- Push button in the top of a tabletop robot; it works a rocker that frees a lid. Pressed with up to 5 N, also at its ends.
- Datum: button centre; z 0 is the crown's inner seat, which stops it upward.
- Crown: round-ended hole 22.5 × 11.5 mm above z 0. Its outer surface is 3.55 mm up at the centre and slopes 14° down to the front. Below z 0 a round-ended pocket, 27.5 × 11.5 mm.
- Rocker: 4 mm thick, top of its nose at z −15.3, in a 4.5 mm slot.
- Shelf: z −17 to −20.5, holes 3.1 mm at x ±8.5.
- Two return springs round those axes, 4.6 mm outside, 0.35 wire, stand on the shelf; 15.5 mm long at rest.
- Stops at x ±12.4 reach z −4.7. Stroke 3.2 mm.
- Ten a year, indoors.

A finger at one end would tilt a short button, so guidance comes from far below. Two 2.6 mm pegs run through the shelf's holes and end 1 mm under it, which keeps them engaged over the full thickness at every point of the stroke.

The cap is 22 × 11 mm and its top follows the crown's surface, so it lies flush at rest. A flange 27 mm long and 1.5 thick catches under the crown at both ends. Its underside meets the stops after exactly 3.2 mm.

A central rod, 3.5 mm across, reaches down to the rocker and clears the slot by 0.5 mm on each side. Short cones at the roots of the pegs widen to 3.9 mm and centre the springs' end coils.

Cap, flange, rod and pegs print as one piece in PA12. Only the top is painted, so the guides keep their play.

The model, in build123d:

```python
"""Button. z = 0 is the top of its flange."""

import functools
import math
from build123d import *

FACE_Y = -54
BACK_Y, BACK_R = 66, 10  # flat back and its edge radius
CORNER_X, LOW_Z, HIGH_Z, CORNER_R = 15, 95, 236, 45  # the four corner axes; radius at the face
MID_Z = (LOW_Z + HIGH_Z) / 2
APEX_Y, ARC_R = 3, 180
GAP = 0.25
BUTTON_Y, BUTTON_L, BUTTON_W = -40, 22, 11
BUTTON_SEAT_Z = 281.5
BUTTON_FLANGE_L = 27
BUTTON_FLANGE_T = 1.5
GUIDE_X, GUIDE_D, SHELF_Z, SHELF_T = 8.5, 2.6, 264.5, 3.5
SPRING_D = 4.6
SPRING_WIRE = 0.35
ROCKER_Z = 264
ROCKER_T = 4
ROCKER_NOSE_R = 2.2
TOP = (Align.CENTER, Align.CENTER, Align.MAX)


def level(z):
    return Plane.XY.offset(z)


def block(x0, x1, y0, y1, z0, z1):
    return Solid.make_box(x1 - x0, y1 - y0, z1 - z0, Plane((x0, y0, z0)))


def skin_radius(y, inset=0, apex=APEX_Y):
    """From a corner axis to the skin, moved in by inset."""
    return CORNER_R - math.sqrt(ARC_R**2 - (APEX_Y - FACE_Y) ** 2) + math.sqrt((ARC_R - inset) ** 2 - (y - apex) ** 2)


@functools.cache
def profile(inset=0, apex=APEX_Y, front=FACE_Y):
    """Half of the body's plan, x measured from a corner axis."""
    back = BACK_Y - inset
    radius = lambda y: skin_radius(y, inset, apex)
    with BuildSketch() as half:
        with BuildLine():
            Polyline((radius(front), front), (0, front), (0, back), (radius(back), back))
            ThreePointArc((radius(back), back), (radius(apex), apex), (radius(front), front))
        make_face()
        fillet(half.vertices().group_by(Axis.Y)[-1].sort_by(Axis.X)[-1], BACK_R - inset)
    return half.sketch


@functools.cache
def barrel(inset=0, apex=APEX_Y, front=FACE_Y):
    """The whole body as one solid, its surface moved in by inset."""
    half = profile(inset, apex, front).face()
    side = Pos(CORNER_X, 0, HIGH_Z) * half
    roof = Pos(CORNER_X, 0, HIGH_Z) * Rot(0, -90, 0) * half
    with BuildPart() as body:
        revolve(side, Axis((CORNER_X, 0, HIGH_Z), (0, -1, 0)), 90)
        extrude(side, HIGH_Z - MID_Z, dir=(0, 0, -1))
        extrude(roof, CORNER_X, dir=(-1, 0, 0))
        add(block(0, CORNER_X, front, BACK_Y - inset, MID_Z, HIGH_Z))
        mirror(about=Plane.YZ)
        mirror(about=level(MID_Z))
    return body.part


with BuildPart() as button:
    with BuildSketch():
        SlotOverall(BUTTON_L, BUTTON_W)
    extrude(amount=10)
    add(Pos(0, -BUTTON_Y, -BUTTON_SEAT_Z) * barrel(), mode=Mode.INTERSECT)
    with BuildSketch():
        SlotOverall(BUTTON_FLANGE_L, BUTTON_W)
    extrude(amount=-BUTTON_FLANGE_T)
    Cylinder(ROCKER_T / 2 - GAP, BUTTON_SEAT_Z - ROCKER_Z - ROCKER_NOSE_R, align=TOP)
    with GridLocations(2 * GUIDE_X, 0, 2, 1):
        Cylinder(GUIDE_D / 2, BUTTON_SEAT_Z - SHELF_Z + SHELF_T + 1, align=TOP)
        with Locations((0, 0, -BUTTON_FLANGE_T)):
            Cone(GUIDE_D / 2, SPRING_D / 2 - SPRING_WIRE, 2, align=TOP)  # seats the spring's end coil
    chamfer(button.edges().group_by(Axis.Z)[0], 0.7)

result = button.part
```
